- Carries a swivelling twin-wheel caster at one end of a rocker and takes a spring's push at the other.
- Datum: the caster's swivel axis and the top face of its bearing; distances run inboard.
- Bearing: 170 mm outside, held from below by six M8 screws on a 146 mm circle, the first 30° off the cross axis.
- Caster wheels: their axle stands 40 mm off the swivel axis and can trail to any side.
- Hinge: two lugs, 25 mm thick, 56 mm to either side of the centreline, 185 mm inboard. They stand under this part; the pin axis is 27 mm below the datum face.
- Spring: 100 mm outside, 350 mm inboard, pushing up from below. An M16 bolt with a 50 mm washer passes down through its centre.
- Swing: 3°, caster end upward.
- Headroom: a floor plate 38 mm above the datum face.
- Load: 2 kN at the caster in normal running, 10 kN when the spring end bottoms.
- 60 a year, near the floor.

With so little headroom the arm has to be a flat plate and not a box. The caster end rises as it swings: its tip is 273 mm from the hinge and climbs 273 x sin 3° = 14 mm. A 20 mm plate then clears the floor by just under 4 mm.

S355 plate is cut to 180 x 493 mm with 40 mm corners. The width covers the 170 mm bearing with 5 mm a side. Bending peaks over the hinge, and is highest when the wheels trail outboard, 185 + 40 = 225 mm from it: 10 kN x 225 mm on a 180 x 20 mm section gives 188 MPa with the spring end bottomed, and 38 MPa in normal running. The plate yields at 345 MPa. No hole lies in that section.

Six M8 threads go straight into the plate, so no nuts are needed under the floor. The spring bolt's hole is 22 mm, which leaves 3 mm around the M16 shank for the swing; the 50 mm washer covers it.

The model, in CadQuery:

```python
"""Caster arm."""

import cadquery as cq

CASTER = (185, -410)
CASTER_RING = dict(outer_pcd=146, screw=8, count=6)
CASTER_ARM_Z = (232, 252)
SPRING_Y = -60


def span(pair):
    return pair[1] - pair[0]


arm_y = (-88, SPRING_Y - CASTER[1] + 55)

result = (
    cq.Workplane("XY")
    .box(180, span(arm_y), span(CASTER_ARM_Z), centered=(True, False, False))
    .translate((0, arm_y[0], 0))
    .edges("|Z")
    .fillet(40)
    .faces(">Z")
    .workplane(origin=(0, 0, 0))
    .polarArray(CASTER_RING["outer_pcd"] / 2, 180 / CASTER_RING["count"], 360, CASTER_RING["count"])
    .hole(CASTER_RING["screw"])
    .faces(">Z")
    .workplane(origin=(0, 0, 0))
    .pushPoints([(0, SPRING_Y - CASTER[1])])
    .hole(22)
)
```
